- Holds a position sensor and a limit-switch board beside a dosing stage's slide; 200 a year.
- Datum: lower corner on the frame's side face; x outward, y back, z up, in mm. The host panel lies at y=13; above z=32 it leaves room for the cables and their clip.
- Frame at x=0: M4 threads at y=6.5, z=22/40; 3 mm pins, 3 proud, at z=13/48.
- Sensor 18×18×78, back at y=0, centre x=16, from z=54.5: M2.5 threads at x=9.8/22.2, z=68/119. Its leads bend backwards over its top and run down to a socket, 7.3×4.4×9.6.
- Board 6.6 wide, back at y=−6.5, centre x=3.5, z=−11 to 69: M2.5 at z=5/57. Between and above the screws its back has live vias.
- Board cable, 2 thick, rises at x=17.5, y=11.5 from z=16 to 32.
- Cable clip on the back: M4 at x=4, z=64.8.
- Loads stay under 10 N.

With loads under 10 N, position matters more than strength. The piece is milled from aluminium 6061 so that the sensor's seat, the board's rib and the frame side come from one set-up.

It is 13 mm thick and ends flush with the host panel's plane. Below z=56 it narrows to a 12 mm leg, which leaves the board cable its way up and lets short M4 screws reach the frame through 5.5 mm of metal.

A rib 7 mm wide and 6.5 mm high brings the board forward. Reliefs 1 mm deep keep the live vias off the metal, and the board bears round its screws.

The sensor's leads drop through a channel in the back, 6 mm wide and 8 mm deep, which leaves 5 mm of wall behind the sensor. It widens to 13 mm at the top and again over 24 mm for the socket. Between these bays, and below the lower one, there is room for the sensor's counterbored screws.

The part in FreeCAD (millimetres):

```python
"""Upright."""

import math
import FreeCAD as App
import Part
from FreeCAD import Vector

FRONT = App.Rotation(Vector(1, 0, 0), 90)
BACK = App.Rotation(Vector(1, 0, 0), -90)
RIGHT = App.Rotation(Vector(0, 1, 0), 90)
LEFT = App.Rotation(Vector(0, 1, 0), -90)
PITCH = {2: 0.4, 2.5: 0.45, 3: 0.5, 4: 0.7, 5: 0.8}
CLEARANCE = {2.5: 2.9, 3: 3.4, 4: 4.5}
COUNTERBORE = {2.5: 5, 3: 6, 4: 7.5}
LEAD_IN = 0.3
THREAD_LEAD_IN = 0.1
DRILL_POINT = 140
RUN_OUT = 3  # pitches of core hole under a blind thread
REAM_ROOM = 1  # drilled depth under a blind reamed hole
REAM_STOCK = 0.2  # on the diameter
STROKE = 45
LOWEST = -1.5  # lower end of the stroke, from the drawn position
FRAME_T = 22
FRAME_H = 110
FRAME_BACK = FRAME_T / 2
FRAME_RIGHT = 48
RAIL_SEAT = -2
DOWEL_D, DOWEL_L, DOWEL_SEAT = 3, 8, 5
DOWEL_SLIP = DOWEL_D + 0.02
DOWEL_SOCKET = DOWEL_L - DOWEL_SEAT + 0.2  # in the piece that comes off
UPRIGHT_SCREWS, UPRIGHT_DOWELS = (74, 92), (65, 100)
RAIL_X = 32.5
GUIDE_H = 10
CARRIAGE_AT = (RAIL_X, RAIL_SEAT - GUIDE_H, 54)
MAGNET_AT = (18, 16)
UPRIGHT_AT = (FRAME_RIGHT, RAIL_SEAT, 52)
UPRIGHT_T, UPRIGHT_H = FRAME_BACK - RAIL_SEAT, 131.5
UPRIGHT_W, LEG_W, LEG_H, LEG_R = 27, 12, 56, 7
RIB_W, RIB_T, RIB_H, RIB_CHAMFER = 7, 6.5, 102, 0.8
UPRIGHT_GRIP = 5.5
POT_SCREW_GRIP = 7
CHANNEL_W, CHANNEL_DEPTH, CHANNEL_END = 6, 8, 64  # way of the potentiometer's leads
MOUTH_W, MOUTH_H, MOUTH_R = 13, 8, 2.5
BAY_Z, BAY_L = 100, 24  # room for the potentiometer's plug, as wide as the mouth
RELIEF_WIDTH, RELIEF_DEPTH, BOARD_LAND = 4.5, 1, 6.5  # air under the limit board's vias; it bears only on its bare rims and round its screws
BOARD_AT = (FRAME_RIGHT + RIB_W / 2, RAIL_SEAT - RIB_T, CARRIAGE_AT[2] + MAGNET_AT[1] + LOWEST + STROKE / 2)
BOARD_TOP = 30
BOARD_SCREWS = (-34, 18)
BOARD_THREAD = 6
BOARD_RELIEFS = [(BOARD_SCREWS[0] + BOARD_LAND / 2, BOARD_SCREWS[1] - BOARD_LAND / 2), (BOARD_SCREWS[1] + BOARD_LAND / 2, BOARD_TOP)]
POT_SQ, POT_L = 18, 78
POT_AT = (FRAME_RIGHT + RIB_W + POT_SQ / 2, RAIL_SEAT - POT_SQ / 2, 106.5)
POT_HOLES = [(x, POT_L / 2 + z) for x in (-6.2, 6.2) for z in (-25.5, 25.5)]
CLIP_D = 4
CLIP_T = 1.2
CLIP_HOLE_AT = 10
CLIP_THREAD, CLIP_CORE = 5.9, 7
CLIP_AXIS = CLIP_D / 2 + CLIP_T
RUN_Z = FRAME_H - CLIP_AXIS
UPRIGHT_CLIP = (52, RUN_Z + CLIP_HOLE_AT)


def core(d):
    """Tap drill of a coarse thread."""
    return round(d - PITCH[d], 2)


def pilot(d):
    """Drill before a reamer."""
    return round(d - REAM_STOCK, 1)


def point(d):
    """Height of a drill's point."""
    return d / 2 / math.tan(math.radians(DRILL_POINT / 2))


def turned(profile):
    """A solid of revolution about z, from (radius, z) corners."""
    corners = [Vector(r, 0, z) for r, z in profile]
    face = Part.Face(Part.makePolygon(corners + corners[:1]))
    return face.revolve(Vector(0, 0, 0), Vector(0, 0, 1), 360)


def hole(d, depth, under=(), lead=LEAD_IN):
    """The solid to cut for a hole with a lead-in; under: the (radius, z) corners of what lies below it."""
    wall = [(d / 2 + lead, 0), (d / 2, -lead)] if lead else [(d / 2, 0)]
    corners = [(0, 0), *wall, (d / 2, -depth), *under]
    if corners[-1][0] > 0:
        corners.append((0, corners[-1][1]))
    return turned(corners)


def tapped_hole(d, depth):
    drilled = depth + RUN_OUT * PITCH[d]
    return hole(d, depth, [(core(d) / 2, -depth), (core(d) / 2, -drilled), (0, -drilled - point(core(d)))], lead=THREAD_LEAD_IN)


def reamed_hole(d, depth):
    return hole(d, depth, [(pilot(d) / 2, -depth), (pilot(d) / 2, -depth - REAM_ROOM), (0, -depth - REAM_ROOM - point(pilot(d)))])


def clip_hole():
    """M4 with a flat floor."""
    return hole(4, CLIP_THREAD, [(core(4) / 2, -CLIP_THREAD), (core(4) / 2, -CLIP_CORE)], lead=THREAD_LEAD_IN)


def counterbored_hole(d, sink, depth, lead=LEAD_IN):
    return hole(COUNTERBORE[d], sink, [(CLEARANCE[d] / 2, -sink), (CLEARANCE[d] / 2, -depth)], lead)


def block(x, y, z):
    """A box between two values of x, of y and of z."""
    return Part.makeBox(x[1] - x[0], y[1] - y[0], z[1] - z[0], Vector(x[0], y[0], z[0]))


def rounded_block(x, y, z, r):
    """A block with its edges along y rounded."""
    solid = block(x, y, z)
    return solid.makeFillet(r, [e for e in solid.Edges if e.BoundBox.YLength > 0.1])


def slot(x, y, z, width):
    """An upright slot with round ends, centred on x, between two values of y and of z."""
    r = width / 2
    low, high = z[0] + r, z[1] - r
    a, b = Vector(x - r, y[0], low), Vector(x + r, y[0], low)
    c, d = Vector(x + r, y[0], high), Vector(x - r, y[0], high)
    wire = Part.Wire([
        Part.Arc(a, Vector(x, y[0], z[0]), b).toShape(),
        Part.LineSegment(b, c).toShape(),
        Part.Arc(c, Vector(x, y[0], z[1]), d).toShape(),
        Part.LineSegment(d, a).toShape(),
    ])
    return Part.Face(wire).extrude(Vector(0, y[1] - y[0], 0))


def on(way, places, solid):
    """Copies of a solid at places on a face that looks that way."""
    return [solid.transformed(App.Placement(Vector(*place), way).toMatrix()) for place in places]


pot_x, pot_z = POT_AT[0] - UPRIGHT_AT[0], POT_AT[2] - UPRIGHT_AT[2]
board_z = BOARD_AT[2] - UPRIGHT_AT[2]

outline = Part.makePolygon([
    Vector(LEG_W + LEG_R, 0, LEG_H),
    Vector(UPRIGHT_W, 0, LEG_H),
    Vector(UPRIGHT_W, 0, UPRIGHT_H),
    Vector(0, 0, UPRIGHT_H),
    Vector(0, 0, 0),
    Vector(LEG_W, 0, 0),
    Vector(LEG_W, 0, LEG_H - LEG_R),
])
bend = LEG_R * (1 - math.sqrt(0.5))
corner = Part.Arc(
    Vector(LEG_W, 0, LEG_H - LEG_R),
    Vector(LEG_W + bend, 0, LEG_H - bend),
    Vector(LEG_W + LEG_R, 0, LEG_H),
).toShape()
upright = Part.Face(Part.Wire(outline.Edges + [corner])).extrude(Vector(0, UPRIGHT_T, 0))

rib = block((0, RIB_W), (-RIB_T, 0), (0, RIB_H))
rib = rib.makeChamfer(RIB_CHAMFER, [e for e in rib.Edges if e.BoundBox.XMax < 0.01 and e.BoundBox.YMax < -RIB_T + 0.01])
upright = upright.fuse(rib).removeSplitter()

channel_y = (UPRIGHT_T - CHANNEL_DEPTH, UPRIGHT_T)
mouth_x = (pot_x - MOUTH_W / 2, pot_x + MOUTH_W / 2)
channel = slot(pot_x, channel_y, (CHANNEL_END, UPRIGHT_H), CHANNEL_W).multiFuse([
    rounded_block(mouth_x, channel_y, (UPRIGHT_H - MOUTH_H, UPRIGHT_H + MOUTH_H), MOUTH_R),
    rounded_block(mouth_x, channel_y, (BAY_Z - BAY_L / 2, BAY_Z + BAY_L / 2), MOUTH_R),
]).removeSplitter()
upright = upright.cut(channel)

reliefs = [slot(RIB_W / 2, (-RIB_T, -RIB_T + RELIEF_DEPTH), (board_z + low, board_z + high), RELIEF_WIDTH) for low, high in BOARD_RELIEFS]
upright = upright.cut(reliefs)

holes = on(BACK, [(pot_x + x, UPRIGHT_T, pot_z + z) for x, z in POT_HOLES],
           counterbored_hole(2.5, UPRIGHT_T - POT_SCREW_GRIP, UPRIGHT_T, lead=0))
holes += on(FRONT, [(RIB_W / 2, -RIB_T, board_z + z) for z in BOARD_SCREWS],
            tapped_hole(2.5, BOARD_THREAD))
holes += on(RIGHT, [(LEG_W, UPRIGHT_T / 2, z - UPRIGHT_AT[2]) for z in UPRIGHT_SCREWS],
            counterbored_hole(4, LEG_W - UPRIGHT_GRIP, LEG_W))
holes += on(LEFT, [(0, UPRIGHT_T / 2, z - UPRIGHT_AT[2]) for z in UPRIGHT_DOWELS],
            reamed_hole(DOWEL_SLIP, DOWEL_SOCKET))
holes += on(BACK, [(UPRIGHT_CLIP[0] - UPRIGHT_AT[0], UPRIGHT_T, UPRIGHT_CLIP[1] - UPRIGHT_AT[2])],
            clip_hole())

result = upright.cut(holes).removeSplitter()
Part.show(result)
```
